Outer wall of an analyzer unit's lower half; 450 a year. Units stand at 312 mm pitch in a wet laboratory. x is from the middle, y from the front, z from the bench.
- Floor plate below: top at z 24, 296 x 614, front bowed R898, corners R28 front and R26 rear. The wall overhangs it by 2. M4 screws from below at x ±134, y 130, 320, 500.
- Rear panel: outer face y 616.8, x ±120; M4 nuts at x ±110, z 60 and 200.
- Upper edge: z 196 in front, 244 from y 75 to 410, 282 at the rear.
- The lid rests on 12 x 24 pads at x ±142.5, y 118, z 244. A lid switch lies at x 137, y 160.
- 19 mm push button at x 84, z 66; dark pane 158 x 50 bonded inside, centred x -34, z 64.
- Grommets for 8 mm holes, both sides, y 59, z 177.
- 80 mm fan exhausts right, y 428, z 158.
- 230 V mains inside: the wall is earthed to the rear panel through its screws and clinch nuts.

A single wrap of 1.2 mm DC01 steel gives a front and sides without seams. All openings are laser-cut flat. The flanges are bent next, then the R900 bow and the corners are rolled, and the wall is powder coated. The seats of the four rear screws and of the clinch nuts are masked from the coat, since the wall is earthed through them.

Rolling decides where flanges may be. The corners' curves end at y 38 and begin again at y 590, so the 24 mm bottom sills run from 50 to 580, with relief cuts at their ends. They carry six clinch nuts for the floor's screws. At z 244 a 14 mm ledge on each side, from y 100 to 400, gives the lid's pads and the switch a flat seat and stiffens the free edge.

The fan blows through 17 slots inside a 98 mm circle, about 27 cm² open; at 2 mm wide they keep fingers out. The pane's opening is 144 x 36, which leaves 7 mm all round for bonding. Hands meet the cut edges, so these are broken by 0.3 mm before coating. So are the edges of the two ledges, which a hand meets when it reaches in under the lid, and those of the vent's slots: left as cut, both would be sharp. The slots' mouths open to 2.6 mm by this, but inside the sheet they stay 2 mm wide. The relief cuts at the ledges' ends are 1.5 mm wide, too narrow for a finger, and stay as cut.

The model, in build123d:

```python
"""Body."""

import math
from bisect import bisect
from build123d import *

SKIN = 1.2
EDGE_BREAK = 0.3  # on the cut edges of wall and ledges, the pane's opening and the vent's slots
FLOOR_Z = 24
SILL, SILL_SCREW = 24, 16  # bottom flange of a wall and its screws, from the outside
REAR_OPENING = 100
BOW, CORNER = 900, 30
CLEAR = {3: 3.4, 4: 4.5, 5: 5.5, 6: 6.6}  # clearance holes to ISO 273
CLINCH = {3: 4.2, 4: 5.4, 5: 6.4, 6: 8.7}  # holes for self-clinching standoffs and nuts
BUTTON_HOLE = 19.2
HALF, DEPTH, BOW_ANGLE, REAR_CORNER = 150, 618, 7.8, 28
SEAM_Z = 244
SEAM_REAR_Z = 282
SEAM = [(-10, 187), (52, SEAM_Z, 60), (480, SEAM_Z, 450), (600, SEAM_REAR_Z, 60), (640, SEAM_REAR_Z)]
LEDGE_Y = (100, 400)
LEDGE = 14
SILL_Y, SILL_SCREWS_Y = (50, 580), (130, 320, 500)
REAR_SCREWS = (110, (60, 200))
INSERT_X = (-106, 38)
INSERT_Z = (46, 82)
INSERT_R = 6
BUTTON_X, BUTTON_Z = 84, 66
PORT_Y, PORT_Z, PORT_D = 59, 177, 8
VENT_Y, VENT_Z, VENT_D, VENT_PITCH, VENT_SLOT = 428, 158, 98, 5.5, 2
TOP = 418
ADD = Mode.ADD
CUT = Mode.SUBTRACT
WAYS = {"X": (1, 0, 0), "Y": (0, 1, 0), "Z": (0, 0, 1)}


def across(axis, at):
    return {"X": Plane.YZ.offset(at), "Y": Plane.XZ.offset(-at), "Z": Plane.XY.offset(at)}[axis]


def line_through(corners, closed=False):
    """Straight lines from corner to corner, rounded where a corner has a radius."""
    spots, ends, edges = [Vector(*c[:2]) for c in corners], [], []
    for k, (c, p) in enumerate(zip(corners, spots)):
        if len(c) < 3 or not c[2]:
            ends.append((p, None, p))
            continue
        back, on = (spots[k - 1] - p).normalized(), (spots[(k + 1) % len(spots)] - p).normalized()
        half = math.acos(back.dot(on)) / 2
        leg, crown = c[2] / math.tan(half), c[2] / math.sin(half) - c[2]
        ends.append((p + back * leg, p + (back + on).normalized() * crown, p + on * leg))
    for k, (a, middle, b) in enumerate(ends):
        if middle is not None:
            edges.append(Edge.make_three_point_arc(a, middle, b))
        if (closed or k < len(ends) - 1) and ((ahead := ends[(k + 1) % len(ends)][0]) - b).length > 1e-5:
            edges.append(Edge.make_line(b, ahead))
    return Wire(edges)


def inset(corners, by, closed=False):
    """The same corners, moved to the left of their run."""
    spots, out = [Vector(*c[:2]) for c in corners], []
    for k, (c, p) in enumerate(zip(corners, spots)):
        before = (p - spots[k - 1] if k or closed else spots[1] - p).normalized()
        after = (spots[(k + 1) % len(spots)] - p).normalized() if closed or k < len(spots) - 1 else before
        q = p + Vector(0, 0, 1).cross(before + after) * (by / (1 + before.dot(after)))
        out.append((q.X, q.Y, c[2] - by * math.copysign(1, before.cross(after).Z)) if len(c) > 2 else (q.X, q.Y))
    return out


def prism(axis, a, b, corners, mode=ADD):
    with BuildSketch(across(axis, a)) as outline:
        add(Face(line_through(corners, closed=True)))
    extrude(outline.sketch, b - a, dir=WAYS[axis], mode=mode)


def slab(axis, a, b, u, v, r=0, mode=ADD):
    prism(axis, a, b, [(u[0], v[0], r), (u[1], v[0], r), (u[1], v[1], r), (u[0], v[1], r)], mode)


def rounds(axis, a, b, d, at=((0, 0),), mode=ADD):
    with BuildSketch(across(axis, a)) as circles:
        with Locations(*at):
            Circle(d / 2)
    extrude(circles.sketch, b - a, dir=WAYS[axis], mode=mode)


def holes(axis, a, b, d, at=((0, 0),)):
    rounds(axis, a, b, d, at, CUT)


def slots(axis, a, b, length, width, at, angle=0):
    with BuildSketch(across(axis, a)) as openings:
        with Locations(*at):
            SlotOverall(length, width, rotation=angle)
    extrude(openings.sketch, b - a, dir=WAYS[axis], mode=CUT)


def folded(axis, a, b, path, t):
    """Sheet of thickness t, to the left of a path with rounded bends."""
    prism(axis, a, b, [*path, *inset(path, t)[::-1]])


def height(profile):
    """z as a function of y along a side profile."""
    spots = sorted((p.X, p.Y) for p in line_through(profile).positions([k / 1500 for k in range(1501)]))

    def z(y):
        k = min(max(bisect(spots, (y,)), 1), len(spots) - 1)
        (y0, z0), (y1, z1) = spots[k - 1], spots[k]
        return z0 + (z1 - z0) * (y - y0) / (y1 - y0)
    return z


def beyond_rim(plan, z, inward, outward, rise):
    """All that lies above (or below) a rim which runs along a plan at height z(y), square to the wall."""
    path, rails = line_through(plan), ([], [])
    for edge in path.order_edges():
        count = max(round(edge.length / (6 if edge.length < 60 else 16)), 1)
        for k in range(count) if edge.length > 4 else ():
            spot, way = edge.position_at((k + 0.5) / count), edge.tangent_at((k + 0.5) / count)
            for rail, by in zip(rails, (inward, -outward)):
                rail.append(Vector(spot.X - way.Y * by, spot.Y + way.X * by, z(spot.Y)))
    steps = [0]
    for a, b in zip(rails[1], rails[1][1:]):
        steps.append(steps[-1] + (b - a).length)
    return Solid.extrude(Face.make_surface_from_curves(*(Edge.make_spline(rail, parameters=steps) for rail in rails)), (0, 0, rise))


def grid(us, vs):
    return [(u, v) for v in vs for u in us]


def pair(u):
    return (-u, u)


def bowed_plan(half, front, rear, bow, angle, corner, rear_corner, opening):
    """A wall from the left of its rear opening, round a bowed front, to the right."""
    apex = front - bow * (1 / math.cos(math.radians(angle)) - 1)
    shoulder = apex + half * math.tan(math.radians(angle))
    return [(-opening, rear), (-half, rear, rear_corner), (-half, shoulder, corner), (0, apex, bow), (half, shoulder, corner), (half, rear, rear_corner), (opening, rear)]


PLAN = bowed_plan(HALF, 0, DEPTH, BOW, BOW_ANGLE, CORNER, REAR_CORNER, REAR_OPENING)


def on_bow(x, z, front=0):
    """The place on a bowed front wall, with z pointing out of it."""
    return Pos(0, front + BOW, z) * Rot(0, 0, math.degrees(math.asin(x / BOW))) * Pos(0, -BOW, 0) * Rot(90, 0, 0)


def sill_screws(half, ys):
    return grid(pair(half - SILL_SCREW), ys)


def cut_edges(sheet_faces, t):
    """The edges between the two faces of a sheet and its narrow, cut sides."""
    round_sides = [e for f in sheet_faces if f.area < 0.6 * t * f.outer_wire().length for e in f.edges()]
    return [e for e in round_sides if round_sides.count(e) == 1]


def wall(plan, rim, half, sill_y, screws_y, rear_screws, button, brushed):
    """The rolled sheet, its rim, sills and holes."""
    rear = plan[0][1]
    folded("Z", FLOOR_Z, TOP, plan, SKIN)
    ends = [(plan[0][0] + 12, rear), *plan[1:-1], (plan[-1][0] - 12, rear)]
    add(beyond_rim(ends, height(rim), 4, 3, TOP), mode=CUT)
    slab("Z", FLOOR_Z, FLOOR_Z + 5, pair(half + 1), (sill_y[0] - 2, sill_y[1] + 2), mode=CUT)
    folded("Y", *sill_y, [(-half, FLOOR_Z + 6), (-half, FLOOR_Z, 2 * SKIN), (SILL - half, FLOOR_Z)], SKIN)
    folded("Y", *sill_y, [(half - SILL, FLOOR_Z), (half, FLOOR_Z, 2 * SKIN), (half, FLOOR_Z + 6)], SKIN)
    if brushed:
        chamfer(cut_edges(faces(), SKIN), EDGE_BREAK)
    holes("Z", FLOOR_Z, FLOOR_Z + SKIN, CLINCH[4], sill_screws(half, screws_y))
    holes("Y", rear - SKIN, rear, CLEAR[4], grid(pair(rear_screws[0]), rear_screws[1]))
    with Locations(button):
        Cylinder(BUTTON_HOLE / 2, 10, mode=CUT)


def ledge(path, brushed):
    """A flange for the lid; its edges are broken before it joins the wall."""
    with BuildPart() as flange:
        folded("Y", *LEDGE_Y, path, SKIN)
        if brushed:
            chamfer(cut_edges(flange.faces(), SKIN), EDGE_BREAK)
    add(flange.part)


brushed = True

with BuildPart() as body:
    wall(PLAN, SEAM, HALF, SILL_Y, SILL_SCREWS_Y, REAR_SCREWS, on_bow(BUTTON_X, BUTTON_Z), brushed)
    slab("Z", SEAM_Z - 3, SEAM_Z + 1, pair(HALF + 1), (LEDGE_Y[0] - 1.5, LEDGE_Y[1] + 1.5), mode=CUT)
    ledge([(LEDGE - HALF, SEAM_Z), (-HALF, SEAM_Z, 2 * SKIN), (-HALF, SEAM_Z - 5)], brushed)
    ledge([(HALF, SEAM_Z - 5), (HALF, SEAM_Z, 2 * SKIN), (HALF - LEDGE, SEAM_Z)], brushed)
    slab("Y", -1, 20, INSERT_X, INSERT_Z, INSERT_R, CUT)
    if brushed:
        chamfer(body.edges(Select.NEW), EDGE_BREAK)
    holes("X", -HALF, HALF, PORT_D, [(PORT_Y, PORT_Z)])
    rows = int(VENT_D / 2 / VENT_PITCH)
    for rise in (k * VENT_PITCH for k in range(-rows, rows + 1)):
        slots("X", HALF - SKIN, HALF, round(math.sqrt(VENT_D ** 2 - 4 * rise ** 2)), VENT_SLOT, [(VENT_Y, VENT_Z + rise)])
    if brushed:
        in_vent = [f for f in body.faces() if f.center().X > 0 and math.dist((VENT_Y, VENT_Z), (f.center().Y, f.center().Z)) < VENT_D / 2 + 1]
        chamfer(cut_edges(in_vent, SKIN), EDGE_BREAK)

result = body.part
```
